It holds the label camera of a warehouse drone and is tilted by a motor on its right. Origin: on the tilt axis, at the middle of the camera's width; x forward, y left, z up.

- Camera: 59 mm wide, 41 high, 21 deep, 74 g. Its back is at x -10, its underside at z -19. The lens, on the front above z -3.5, stays free; a 12 mm strap round camera and cradle, at y -3.5, holds it.
- Motor hub: 24 mm flange seating at y -34.3, with a 6.4 mm spigot, 4 mm long, and three M2 screws on a 12.4 mm circle, one of them straight behind the axis.
- Sensor board: 21 x 24 mm, facing backward at x -14.5, centred at y -22.3, z -4. Two M2 screws at z -12.7, 14 mm apart.
- A cable is tied at the back, at y 7, z 0.
- Light; up to 3.2 times its weight in flight.
- 30 a year.

Even at 3.2 times its weight the camera pulls with only 2.3 N, so 2 mm walls are enough, and mass matters more than strength. I print a tray in PA12, with the bosses and the cable's bridge in the same piece.

The camera drops in from above with 0.3 mm of play at each end. A lip 4 mm high keeps it from sliding forward and stays well below the lens. The back rises 29 mm to steady it, and the strap does the holding. Rows of slots in the floor, on each side of the strap, take out a little under a gram.

The right end is different, because it carries everything. There the cheek is 4.5 mm thick, which takes 4 mm heat-set inserts for the hub's screws and the full length of its spigot. The back is 1.5 mm thicker over the last 24 mm at this end; with the 1 mm bosses that gives the sensor's inserts the same depth.

CAD program (build123d, mm):

```python
"""Cradle. A slotted tray for the label camera, with a cheek that the hub is screwed to."""

import math
from build123d import *

TILT_HUB_D = 24
SPIGOT_D = 6.4
HUB_SCREW_R = 6.2
SMALL_INSERT_D = 3
CAMERA_BACK, CAMERA_FLOOR, CAMERA = -10, -19, (21, 59, 41)
CRADLE_T, CRADLE_PLAY, CRADLE_FRONT, CRADLE_BACK_TOP, CRADLE_LIP = 2, 0.3, 13.5, 10, 7
TRAY_SLOTS, TRAY_SLOT_W, TRAY_SLOT_PITCH = [(16, 22), (-19, 16)], 3.6, 7  # middle and length of each row of three
CHEEK_T, BRACE_T, BRACE_L = 4.5, 1.5, 24
TIE_BRIDGE_Y = 7
SENSOR_AT = (-22.3, -4)
SENSOR = (21, 24)
SENSOR_STAND = 1
SENSOR_SCREWS = [(-7, -8.7), (7, -8.7)]
SENSOR_BOSS_D = 5.2
CRADLE_BACK = CAMERA_BACK - CRADLE_T
CHEEK_Y = -CAMERA[1] / 2 - CRADLE_PLAY - CHEEK_T
HUB_SEAT = Plane((0, CHEEK_Y, 0), (1, 0, 0), (0, 1, 0)).location
SENSOR_SEAT = Plane((CRADLE_BACK - BRACE_T - SENSOR_STAND, *SENSOR_AT), (0, -1, 0), (-1, 0, 0)).location
UP = (Align.CENTER, Align.CENTER, Align.MIN)
DOWN = (Align.CENTER, Align.CENTER, Align.MAX)


def ring_of(radius, count, start=0):
    return [(radius * math.cos(a), radius * math.sin(a)) for a in (math.radians(start + 360 * k / count) for k in range(count))]


HUB_SCREWS = ring_of(HUB_SCREW_R, 3, 60)

half, bottom, lip = CAMERA[1] / 2 + CRADLE_PLAY, CAMERA_FLOOR - CRADLE_T, CAMERA_FLOOR + CRADLE_LIP
with BuildPart() as cradle:
    with BuildSketch(Plane.XZ) as side:
        Polygon((CRADLE_BACK, bottom), (CRADLE_FRONT, bottom), (CRADLE_FRONT, lip - 3), (CAMERA_BACK + 8, lip + 3), (CAMERA_BACK + 2, CRADLE_BACK_TOP), (CRADLE_BACK, CRADLE_BACK_TOP), align=None)
        fillet(side.vertices().group_by(Axis.Y)[0], 2.5)
    extrude(amount=half + CRADLE_T, both=True)
    fillet([e for e in cradle.edges().group_by(Axis.Y)[-1] if e.center().Z < bottom + 1], 1.5)
    with Locations((CAMERA_BACK, 0, CAMERA_FLOOR)):
        Box(CAMERA[0] + 2 * CRADLE_PLAY, 2 * half, CAMERA[2], align=(Align.MIN, Align.CENTER, Align.MIN), mode=Mode.SUBTRACT)
    # Cheek and thicker back on the motor's side
    with BuildSketch(Plane.XZ.offset(-CHEEK_Y)) as cheek:
        Polygon((CRADLE_BACK - BRACE_T, bottom), (CRADLE_FRONT, bottom), (CRADLE_FRONT, lip - 3), (CRADLE_FRONT - 2, 0), (0, CRADLE_BACK_TOP), (CRADLE_BACK - BRACE_T, CRADLE_BACK_TOP), align=None)
        fillet(cheek.vertices().group_by(Axis.Y)[0], 2.5)
        Circle(TILT_HUB_D / 2)
    extrude(amount=-CHEEK_T)
    with BuildSketch(Plane.XZ.offset(-CHEEK_Y)):
        add(cheek.sketch_local)
        split(bisect_by=Plane.YZ.offset(CAMERA_BACK), keep=Keep.BOTTOM)
    extrude(amount=-BRACE_L)
    with Locations(HUB_SEAT):  # pilot for the hub's spigot, and holes for the heat-set inserts
        Cylinder(SPIGOT_D / 2 + 0.1, CHEEK_T, align=UP, mode=Mode.SUBTRACT)
        Cone(SPIGOT_D / 2 + 0.5, SPIGOT_D / 2 - 0.5, 1, align=UP, mode=Mode.SUBTRACT)
        with Locations(*HUB_SCREWS):
            Cylinder(SMALL_INSERT_D / 2, CHEEK_T, align=UP, mode=Mode.SUBTRACT)
    # Slots in the tray, each side of the strap
    with BuildSketch(Plane.XY.offset(bottom)):
        for y, length in TRAY_SLOTS:
            with Locations((CAMERA_BACK + CAMERA[0] / 2, y)):
                with GridLocations(TRAY_SLOT_PITCH, 0, 3, 1):
                    SlotOverall(length, TRAY_SLOT_W, rotation=90)
    extrude(amount=CRADLE_T, mode=Mode.SUBTRACT)
    with Locations((CRADLE_BACK, TIE_BRIDGE_Y, 0)):  # bridge for the cable's tie
        Box(3, 6, 3, align=(Align.MAX, Align.CENTER, Align.CENTER))
        Box(1.5, 3, 3, align=(Align.MAX, Align.CENTER, Align.CENTER), mode=Mode.SUBTRACT)
    with Locations(SENSOR_SEAT):  # bosses for the sensor board
        with Locations(*SENSOR_SCREWS):
            Cylinder(SENSOR_BOSS_D / 2, SENSOR_STAND, align=DOWN)
            Cylinder(SMALL_INSERT_D / 2, SENSOR_STAND + BRACE_T + CRADLE_T, align=DOWN, mode=Mode.SUBTRACT)
        with Locations((0, SENSOR[1] / 2 - 2)):
            Box(SENSOR[0] - 2, 2, SENSOR_STAND, align=DOWN)

result = cradle.part
```
